Design the plate that holds the servo which turns a robot arm's base. It is clamped between four lower and four upper M3 posts, which stand on a 48 mm square centred on the servo's shaft. The arm's weight passes down them, up to about 30 N a post.

With the shaft as datum and y to the rear, the servo's body is 20 mm wide and runs from y = -10 to 30. Near its foot a socket stands out 1.2 mm at each end. The body goes in from above and hangs by its lugs, which have holes at x = ±5, y = -14 and 34. The lugs' undersides rest on the plate. The servo stalls at 1.96 N·m.

A spinning scanner head comes within 40 mm of the shaft in front. We build 1,000 rovers a year, with one plate in each.

The plate is flat, so it is laser-cut from 3.04 mm 6061-T6 and needs no bending. That thickness gives the lug screws six turns of M3 thread directly in the plate, without nuts.

The window is 20.6 × 42.6 mm. The servo is 42.4 mm long over its sockets, so it just passes through from above. This leaves only 1.2 mm of metal between the window and the threads at each end. The load there is small: 1.96 N·m over four screws, 24.5 mm from their centre, is 20 N each.

Outside, the plate is 58 mm wide and runs from 29 mm in front of the shaft to 40 mm behind it. That takes in the 3.4 mm post holes and the rear lug threads, and leaves 11 mm to the scanner's head.

The part in CadQuery (millimetres):

```python
"""Servo plate. It holds the base servo between the turntable's posts"""

import cadquery as cq

PLATE = 3.04
M3 = 3
CLEAR = {M3: 3.4}
RING_SCREW_PITCH = 48
SERVO = (40, 20, 38)
SERVO_SHAFT_IN = 10
SERVO_LUG_HOLES = (48, 10)
SERVO_PLATE = (58, -29, 40)  # width, front and rear edge

width, front, rear = SERVO_PLATE
servo_y = SERVO[0] / 2 - SERVO_SHAFT_IN

plate = (
    cq.Workplane("XY")
    .center(0, (front + rear) / 2)
    .rect(width, rear - front)
    .extrude(PLATE)
    .edges("|Z")
    .fillet(4)
)
servo_opening = (
    cq.Workplane("XY")
    .center(0, servo_y)
    .rect(SERVO[1] + 0.6, SERVO[0] + 2.6)
    .extrude(PLATE)
)
ring_screw_holes = (
    cq.Workplane("XY")
    .rarray(RING_SCREW_PITCH, RING_SCREW_PITCH, 2, 2)
    .circle(CLEAR[M3] / 2)
    .extrude(PLATE)
)
servo_lug_holes = (
    cq.Workplane("XY")
    .center(0, servo_y)
    .rarray(SERVO_LUG_HOLES[1], SERVO_LUG_HOLES[0], 2, 2)
    .circle(M3 / 2)
    .extrude(PLATE)
)

result = plate.cut(servo_opening).cut(ring_screw_holes).cut(servo_lug_holes)
```
